In each rotor drive of a toy quadcopter, this gear takes the motor's torque to the rotor shaft and passes the rotor's lift to a bearing. Heights are from the lower end of the shaft.

- Pinion: brass, 9 teeth, module 0.4, 20 degrees, profile shift +0.4, on a centre distance of 12.65 mm; its teeth lie between -0.9 and 2.0 mm.
- Ratio 6 to 1.
- Shaft: a head 3 mm across and 0.6 mm thick, then a knurled seat up to 4.7 mm, of 2.02 mm mean diameter with crests 0.04 mm higher a side. Above it the shaft is 1.96 mm.
- Bronze bush: 4 mm outside, 2 mm bore, lower face at 5.6 mm, at the top of a 4.7 mm hole. Leave 0.3 mm of end play.
- The casing's floor is at -0.4 mm, its roof at 2.6 mm, its wall at radius 11.7 mm.
- Cooling air must pass through.
- 8 mN m peak, 0.73 N lift, 6,300 rpm, 400,000 a year.

Six to one on a 9-tooth pinion means 54 teeth. Acetal runs well on brass with little or no grease, and moulding gives teeth, hub and bore in one shot.

The pinion's positive shift is matched by -0.4 here, which keeps the sum at zero. The teeth are thinned by 0.08 mm for backlash. The load is 8 / 10.8 = 0.74 N; over a 1.9 mm face, with a form factor of 0.35, that is about 3 MPa.

The gear is pressed down the shaft onto its head, which sits in a recess 0.6 mm deep. Lift then pulls the head against the gear, and doesn't rely on the press fit. The bore is 2.00 mm, so the knurl bites. The hub, 3.8 mm across at the top, ends at 5.3 mm, which leaves the 0.3 mm of play and makes it the thrust face.

Between rim and hub the web is only 1 mm thick, and six 3.6 mm holes let the air through.

The part in FreeCAD (millimetres):

```python
"""Spur gear. It slips over the journal and is pressed down onto the shaft's head, which then takes the rotor's lift."""

import math
import FreeCAD as App
import Part
from FreeCAD import Vector

DRAFT = 1
PLAY = 0.1  # a side, between pieces that locate each other
MODULE = 0.4
SPUR_TEETH = 54
SHIFT = 0.4
BACKLASH = 0.08
SPUR_Z, SPUR_W, SPUR_WEB, SPUR_RIM_R, SPUR_HUB_D, SPUR_HOLE_D, SPUR_HOLE_AT = -11.6, 1.9, 1, 9.2, 3.8, 3.6, 5.8
SHAFT_HEAD_D = 3
SHAFT_HEAD_H = 0.6
SPUR_SEAT_D = 2.02
SEAT_GRIP = 0.02
LOWER_BUSH_Z = -6
END_PLAY = 0.3


def slope(degrees):
    return math.tan(math.radians(degrees))


def post(d, z0, z1, draft=DRAFT):
    """A round post that is d across at z1 and widens by the draft toward its foot at z0."""
    height = abs(z1 - z0)
    return Part.makeCone(d / 2 + height * slope(draft), d / 2, height, Vector(0, 0, z0), Vector(0, 0, z1 - z0))


def bore(d, z0, z1, lead):
    """The room of a hole, d across, from its chamfered mouth at z0 up to its end at z1."""
    mouth = Part.makeCone(d / 2 + lead, d / 2, lead, Vector(0, 0, z0))
    return mouth.fuse(Part.makeCylinder(d / 2, z1 - z0 - lead, Vector(0, 0, z0 + lead)))


def gear_outline(teeth, shift, backlash):
    """Involute teeth of 20 degrees, the first on +X."""
    pitch_r, angle = MODULE * teeth / 2, math.radians(20)
    base_r, root_r, tip_r = pitch_r * math.cos(angle), pitch_r + MODULE * (shift - 1.25), pitch_r + MODULE * (shift + 1)
    half = (MODULE * (math.pi / 2 + 2 * shift * math.tan(angle)) - backlash) / (2 * pitch_r) + math.tan(angle) - angle

    def flank(radius, tooth, side):
        roll = math.acos(min(base_r / radius, 1))
        turn = 2 * math.pi * tooth / teeth + side * (half - math.tan(roll) + roll)
        return Vector(radius * math.cos(turn), radius * math.sin(turn), 0)

    middle_r = (base_r + tip_r) / 2
    edges = []
    for tooth in range(teeth):
        edges += [
            Part.LineSegment(flank(root_r, tooth, -1), flank(base_r, tooth, -1)).toShape(),
            Part.Arc(*(flank(r, tooth, -1) for r in (base_r, middle_r, tip_r))).toShape(),
            Part.LineSegment(flank(tip_r, tooth, -1), flank(tip_r, tooth, 1)).toShape(),
            Part.Arc(*(flank(r, tooth, 1) for r in (tip_r, middle_r, base_r))).toShape(),
            Part.LineSegment(flank(base_r, tooth, 1), flank(root_r, tooth, 1)).toShape(),
            Part.LineSegment(flank(root_r, tooth, 1), flank(root_r, tooth + 1, -1)).toShape(),
        ]
    return Part.Face(Part.Wire(edges))


SPUR_HUB_H = LOWER_BUSH_Z - END_PLAY - SPUR_Z


def head_recess():
    return post(SHAFT_HEAD_D + 2 * PLAY, 0, SHAFT_HEAD_H)


gear = gear_outline(SPUR_TEETH, -SHIFT, BACKLASH).extrude(Vector(0, 0, SPUR_W))
gear = gear.cut(post(2 * SPUR_RIM_R, SPUR_W, SPUR_WEB, 3 * DRAFT))
gear = gear.fuse(post(SPUR_HUB_D, SPUR_WEB, SPUR_HUB_H)).removeSplitter()
gear = gear.cut(head_recess())
gear = gear.cut(bore(SPUR_SEAT_D - SEAT_GRIP, SHAFT_HEAD_H, SPUR_HUB_H, lead=0.1))
for i in range(6):
    turn = math.radians(60 * i)
    at = Vector(SPUR_HOLE_AT * math.cos(turn), SPUR_HOLE_AT * math.sin(turn), 0)
    gear = gear.cut(Part.makeCylinder(SPUR_HOLE_D / 2, SPUR_W, at))

result = gear.removeSplitter()
Part.show(result)
```
